The table of a precision press lies on two parallel tubes of a welded stand. Welding leaves those tubes neither straight nor level, so a part on top of each has to give the table a true seat and hold its screws. Sizes in mm.
- Tube: 80 wide, 1,145 long, wall 5, with outer corners of R7.5.
- Table: 20 thick steel plate. Its three M10 screws lie over the tube's middle line, at 125, 835 and 1,105 from one end of the tube, and reach 11 below the table's underside.
- The seats on both tubes must lie in one plane, or the screws will bend the table.
- Table and press weigh about 900 kg, half of it on each tube. A shuttle on the table pushes lengthwise with up to 3.2 kN, shared by six screws.
- Twenty a year.

The true seat has to be made after welding, so there must be metal to mill away. A 5 mm tube wall has none to spare, and would give an M10 only 5 / 1.5 = 3.3 turns of thread.

So a flat bar of S235 is sawn to 1,125 and welded onto the tube. The whole stand is stress-relieved, and only then are both strips milled level in one plane, drilled and tapped. That order keeps later distortion out of the seat.

The finished strip is 14 thick: 11 for the screw, and 3 between its tip and the tube. It is 50 wide, which leaves 7.5 of the tube's flat top on each side for the weld. The ends stop 10 short of the tube's, for the same reason.

The weight presses lightly: 4,500 N / (50 × 1,125 mm²) = 0.08 N/mm².

The model, in FreeCAD:

```python
"""Bearer strip."""

import FreeCAD as App
import Part
from FreeCAD import Vector

SEAM = 4
SEAMS = (660, 1495, 2330)                       # where the machine's outer panels meet, along its length
CROSS_Y = (SEAMS[0] - SEAM / 2, SEAMS[1], SEAMS[2] + SEAM / 2)
LEG = 80
BEARER_Y, BEARER_SCREW_Y = (CROSS_Y[1] - LEG / 2, 2600), (1580, 2290, 2560)
BEARER_STRIP = (50, 14)
STRIP_IN = 10

w, t = BEARER_STRIP
length = BEARER_Y[1] - BEARER_Y[0] - 2 * STRIP_IN
strip = Part.makeBox(w, length, t, Vector(-w / 2, STRIP_IN, 0))
holes = [Part.makeCylinder(10 / 2, t, Vector(0, y - BEARER_Y[0], 0)) for y in BEARER_SCREW_Y]
strip = strip.cut(holes)

result = strip
Part.show(result)
```
